- Keeps stray sun and rain off a day camera's lens.
- Datum: front face of the mounting plate, on the camera's axis; forward is positive.
- The lens barrel, 46 mm across, stands 6 mm out of the plate. Behind the plate, the camera's face closes the hole that the barrel comes through. Its glass is 41 mm across, with its rim at about 3 mm.
- Plate: three M4 threads on a 92 mm circle, one of them at the top.
- The head's outer cover has a 115 mm hole round the axis. Its outer surface is 62 mm from the plate on the axis, and curves back by about 5 mm at the top of the hole.
- The camera sees a 50° cone, and no part of its glass may be shaded within it.
- The head pans, and tilts up to 33° up or down; the part carries only its own weight.
- One per vehicle, 25 a year.

The cover's hole allows 115 mm, and I use 112, which leaves 1.5 mm all round. At 60 mm long the shade ends 2 mm inside the cover's surface at the axis and stands about 3 mm proud at the top, so a branch finds little to catch.

The view then has to be checked at the glass's edge, not at its middle. With a 4 mm wall the mouth is 104 mm wide: 31.5 mm beyond the glass's rim and 57 mm ahead of it. That leaves a half angle of about 29°, and 25° are needed.

The floor is 4 mm thick, with a 48 mm hole round the lens barrel and three clearance holes for M4 screws, which a driver reaches through the open mouth. It is turned from thick aluminium tube and painted black against reflections.

Without a drain hole, the shade would hold rain when the head looks up. The gap round the lens barrel is no way out, since the camera closes it behind the plate. At 33° the water would rise until it spilled over the mouth, whose edge is 55 mm ahead of the floor: 55 × tan 33° is about 36 mm up the floor. The glass begins 31.5 mm up, so its lower edge would stand in water. The shade therefore has a 6 mm drain hole through the bottom of its wall, centred 6.5 mm from the plate, so that it cuts 0.5 mm into the floor and leaves no sill. The three screws would also let the shade go on turned by a third, so it has to be fitted with this hole at the bottom. The hole lets out under the cover, where the gap round the shade lets rain in already.

The part in CadQuery (millimetres):

```python
"""Lens shade."""

import math
import cadquery as cq

CLEAR = {3: 3.4, 4: 4.5, 5: 5.5, 6: 6.6, 8: 9, 10: 11, 12: 13.5, 16: 17.5}  # ISO 273 medium


def polar(circle, count, start=0):
    """Points on a bolt circle of that diameter."""
    return [(circle / 2 * math.cos(a), circle / 2 * math.sin(a)) for a in (math.radians(start + 360 * k / count) for k in range(count))]


SHADE_D = 112
SHADE_L = 60
SHADE_FLOOR = 4
SHADE_BOLTS = polar(92, 3, 90)
SHADE_DRAIN = 6

shade = (
    cq.Workplane("XY")
    .circle(SHADE_D / 2)
    .circle(48 / 2)
    .extrude(SHADE_L)
    .cut(cq.Workplane("XY", origin=(0, 0, SHADE_FLOOR)).circle(SHADE_D / 2 - 4).extrude(SHADE_L))
)
shade = shade.faces("<Z").edges().chamfer(0.5)
shade = shade.faces(">Z").edges().chamfer(1)
# mouth of the bore, on the floor
shade = shade.edges(
    cq.selectors.BoxSelector((-25, -25, SHADE_FLOOR - 0.1), (25, 25, SHADE_FLOOR + 0.1), boundingbox=True)
).chamfer(1)

bolts = cq.Workplane("XY").pushPoints(SHADE_BOLTS).circle(CLEAR[4] / 2).extrude(SHADE_FLOOR)

# drain at the bottom of the wall; it cuts 0.5 into the floor
drain = (
    cq.Workplane("XZ", origin=(0, -SHADE_D / 2 - 0.5, SHADE_FLOOR + SHADE_DRAIN / 2 - 0.5))
    .circle(SHADE_DRAIN / 2)
    .extrude(-(5 + 0.5))
)

result = shade.cut(bolts).cut(drain)
```
